The middle body of a closed servo motor carries the stator, joins two end shields and sheds about 210 W into still air. Millimetres; z from the front end, angles counter-clockwise from the right, seen from the rear.

- Length 271. Clear 21 mm washer faces on a 165 circle at the diagonals.
- Steel stator 120.1 × 135 from z 87; key 5.8 wide at 270°, to radius 61.6. 21 Nm; glue cures at 130 °C.
- Shield spigots 125.99 × 8, with O-rings. M6 on a 141.5 circle: front 60/120/240/300°, rear 30/150/210/330°. Front pin 3, on 136 at 340°.
- Two 1.5 leads pass the stator at 90°; their guide, 11 wide, ends at z 81.
- Top face: connector foot at z 250, M3 on a 31 square; plug 15 × 10 at z 255.2; M4 earth screw at x 5, z 242.5; 2 mm plate pins at x 5, z 16 and 85.
- IP65; 2,000 a year.

Nearly everything here runs the full length, so I extrude it in 6063-T6 and bore it from both ends. The outline is a 140 mm cross with arms 92 wide. Its hollow corners leave 1.8 mm beside the washer faces. Twenty-four grooves, 4 mm deep, add cooling surface.

Two channels 6 mm wide reach radius 62.4: the upper takes the leads, the lower the stator's key. Eight 4.4 mm ports become M6 threads where a shield needs them.

The seat is 120 mm, 0.1 under the stator. Aluminium outgrows steel by 0.00137 mm per kelvin here, so the grip ends at 93 °C; glue fills the 0.05 mm that is open at 130 °C. The stator stops on a 6 mm step. Behind the step the bore is relieved to 120.3 for 30 mm, so one boring bar finishes the seat.

Both ends open to 126 mm with 20° lead-ins for the O-rings. The connector's M3 holes stay blind. The earth screw's spot face is left bare of paint.

The model, in FreeCAD:

```python
"""Housing."""

import math
import FreeCAD as App
import Part
from FreeCAD import Vector

frame = 140
flange_t = 16
housing_len = 271
PITCH = {2.5: 0.45, 3: 0.5, 4: 0.7, 5: 0.8, 6: 1, 8: 1.25}
drill_point = 140
tie_circle, tie_thread, tie_depth = 141.5, 6, 15
front_tie_angles, rear_tie_angles = (60, 120, 240, 300), (30, 150, 210, 330)
dowel_circle = 136
dowel_angle = 340
dowel_d = 3
dowel_depth = 7
arm_w, waist_d, waist_r = 92, 139, 8
groove_w, groove_depth, groove_pitch, groove_count, rib_w = 3.8, 4, 5.8, 3, 2
rib_r, groove_r = 0.5, 1
register_d = 126
extruded_bore = 118
channel_w, channel_top = 6, 62.4  # above for the brake leads, below for the stator's key
port_d = 4.4  # of the screw channels as extruded
window, window_r = (19, 14), 3  # for the stator's plug
frame_earth, earth_seat_d, earth_seat_depth = (-5, -7.5), 10, 0.3  # from the middle of the elbow's foot
plate_at, plate_shift, plate_pin_pitch = 66.5, 5, 69
pin_d = 2
pin_hole_depth = 4.5
stator_d = 120
stack_at = 103
stack_len = 135
stack_end = stack_at + stack_len
head_len = 27
stop_w, stop_chamfer, stop_relief_d, stop_relief_len = 6, 0.5, 120.3, 30  # the relief lets one boring bar finish the seat, and fills with epoxy
seat_overrun = 3
stator_socket = (17.4, 12.4, 11.5)
stator_socket_at = stack_end + head_len + stator_socket[1] / 2
elbow_at = 266
elbow_holes = 31
foot_depth = 6.5
big_lead_in = 2
lead_in_flare = 2 * math.tan(math.radians(20))
stop_at = stack_at - flange_t
front_chamber = [(register_d + big_lead_in * lead_in_flare, 0), (register_d, big_lead_in), (register_d, stop_at - stop_w), (extruded_bore, stop_at - stop_w)]
seat_end = stop_at + stack_len + seat_overrun
seat_chamfer = 1
rear_chamber = [(register_d + big_lead_in * lead_in_flare, housing_len), (register_d, housing_len - big_lead_in), (register_d, seat_end),
                (stator_d + 2 * seat_chamfer, seat_end), (stator_d, seat_end - seat_chamfer), (stator_d, stop_at + stop_relief_len - 1)]


def lean(angle):
    return math.tan(math.radians(angle))


def on_circle(diameter, angles):
    return [(diameter / 2 * math.cos(math.radians(a)), diameter / 2 * math.sin(math.radians(a))) for a in angles]


def on_square(pitch):
    return [(x * pitch / 2, y * pitch / 2) for x, y in ((1, 1), (-1, 1), (-1, -1), (1, -1))]


def on_top(x, y, z):
    """A point on the upper flat as seen from outside, with y along the axis from z."""
    return Vector(-x, frame / 2, z + y)


def placed(hole, point, facing):
    """The hole in a face at that point; it goes in against the way the face looks."""
    return hole.transformed(App.Placement(point, App.Rotation(Vector(0, 0, 1), facing)).toMatrix())


def turned(corners):
    """A solid of revolution about Z from (diameter, z) corners."""
    points = [Vector(d / 2, 0, z) for d, z in corners]
    section = Part.Face(Part.makePolygon(points + points[:1]))
    return section.revolve(Vector(0, 0, 0), Vector(0, 0, 1), 360)


def drill_depth(thread, depth):
    return depth + 2 * PITCH[thread]


def blind_hole(diameter, depth):
    return turned([(0, 0), (diameter, 0), (diameter, -depth), (0, -depth - diameter / 2 / lean(drill_point / 2))])


def tapped_hole(thread, depth):
    hole = blind_hole(thread - PITCH[thread], drill_depth(thread, depth))
    return hole.fuse(Part.makeCylinder(thread / 2, depth, Vector(0, 0, -depth)))


def rounded_path(corners):
    """Edges through (x, y, radius) corners, all of them square; the two ends stay sharp."""
    edges = []
    start = Vector(corners[0][0], corners[0][1], 0)
    for i in range(1, len(corners) - 1):
        before, corner, after = [Vector(x, y, 0) for x, y, _ in corners[i - 1:i + 2]]
        r = corners[i][2]
        back = (before - corner).normalize()
        ahead = (after - corner).normalize()
        arc_start, arc_end = corner + back * r, corner + ahead * r
        arc_mid = corner + (back + ahead) * (r * (1 - math.sqrt(0.5)))
        edges.append(Part.LineSegment(start, arc_start).toShape())
        edges.append(Part.Arc(arc_start, arc_mid, arc_end).toShape())
        start = arc_end
    edges.append(Part.LineSegment(start, Vector(corners[-1][0], corners[-1][1], 0)).toShape())
    return edges


def frame_outline():
    """The cross of the housing with its grooves, and its corners hollowed for the fixing bolts."""
    # centre of the fillet between arm and waist
    centre_y = arm_w / 2 + waist_r
    centre_x = math.sqrt((waist_d / 2 + waist_r) ** 2 - centre_y ** 2)
    centre = Vector(centre_x, centre_y, 0)
    inward = Vector(-centre_x, -centre_y, 0).normalize()

    # one arm, from its lower side to its upper side
    offsets = sorted(side * (arm_w / 2 - rib_w - groove_w / 2 - k * groove_pitch) for side in (1, -1) for k in range(groove_count))
    face, floor = frame / 2, frame / 2 - groove_depth
    corners = [(centre_x, -arm_w / 2, 0), (face, -arm_w / 2, rib_r)]
    for y in offsets:
        low, high = y - groove_w / 2, y + groove_w / 2
        corners += [(face, low, rib_r), (floor, low, groove_r), (floor, high, groove_r), (face, high, rib_r)]
    corners += [(face, arm_w / 2, rib_r), (centre_x, arm_w / 2, 0)]
    quarter = rounded_path(corners)

    # the hollow up to the next arm
    a = Vector(centre_x, arm_w / 2, 0)
    b = centre + (inward + Vector(0, -1, 0)).normalize() * waist_r
    c = centre + inward * waist_r
    middle = Vector(waist_d / 2 * math.sqrt(0.5), waist_d / 2 * math.sqrt(0.5), 0)
    a2, b2, c2 = [Vector(p.y, p.x, 0) for p in (a, b, c)]
    quarter += [Part.Arc(a, b, c).toShape(), Part.Arc(c, middle, c2).toShape(), Part.Arc(c2, b2, a2).toShape()]

    return Part.Wire([e.rotated(Vector(0, 0, 0), Vector(0, 0, 1), 90 * k) for k in range(4) for e in quarter])


def rounded_box(box, length, r):
    """The box with its edges of that length rounded."""
    return box.makeFillet(r, [e for e in box.Edges if abs(e.Length - length) < 0.001])


def housing_profile():
    """The housing as extruded."""
    profile = Part.Face(frame_outline()).extrude(Vector(0, 0, housing_len))
    profile = profile.cut(Part.makeCylinder(extruded_bore / 2, housing_len))
    for side in (1, -1):
        corner = Vector(-channel_w / 2, side * (channel_top - channel_w) - channel_w, 0)
        channel = Part.makeBox(channel_w, 2 * channel_w, housing_len, corner)
        profile = profile.cut(rounded_box(channel, housing_len, groove_r))
    for x, y in on_circle(tie_circle, front_tie_angles + rear_tie_angles):  # screw channels
        profile = profile.cut(Part.makeCylinder(port_d / 2, housing_len, Vector(x, y, 0)))
    return profile


housing = housing_profile()
housing = housing.cut(turned([(0, -1), (frame, -1), (frame, 0), *front_chamber, (0, front_chamber[-1][1])]))
housing = housing.cut(turned([(0, housing_len + 1), (frame, housing_len + 1), (frame, housing_len), *rear_chamber, (0, rear_chamber[-1][1])]))
housing = housing.cut(turned([(0, stop_at - 2 * stop_chamfer), (extruded_bore - 2 * stop_chamfer, stop_at - 2 * stop_chamfer), (extruded_bore + 2 * stop_chamfer, stop_at),
                              (stop_relief_d, stop_at), (stop_relief_d, stop_at + stop_relief_len), (0, stop_at + stop_relief_len)]))

front, rear, up = Vector(0, 0, -1), Vector(0, 0, 1), Vector(0, 1, 0)
holes = []
for z, facing, angles in ((0, front, front_tie_angles), (housing_len, rear, rear_tie_angles)):
    for x, y in on_circle(tie_circle, angles):
        holes.append(placed(tapped_hole(tie_thread, tie_depth), Vector(x, y, z), facing))
for x, y in on_circle(dowel_circle, [dowel_angle]):
    holes.append(placed(blind_hole(dowel_d, dowel_depth), Vector(x, y, 0), front))

window_box = Part.makeBox(window[0], 12, window[1], Vector(-window[0] / 2, frame / 2 - 12, stator_socket_at - flange_t - window[1] / 2))
holes.append(rounded_box(window_box, 12, window_r))

earth = on_top(*frame_earth, elbow_at - flange_t)  # its seat is left bare
holes.append(Part.makeCylinder(2, 12, earth, -up))
holes.append(Part.makeCylinder(earth_seat_d / 2, earth_seat_depth, earth, -up))
for x, y in on_square(elbow_holes):
    holes.append(placed(tapped_hole(3, foot_depth), on_top(x, y, elbow_at - flange_t), up))
for side in (1, -1):
    holes.append(placed(blind_hole(pin_d, pin_hole_depth), on_top(-plate_shift, side * plate_pin_pitch / 2, plate_at - flange_t), up))

for hole in holes:
    housing = housing.cut(hole)

result = housing.removeSplitter()
Part.show(result)
```
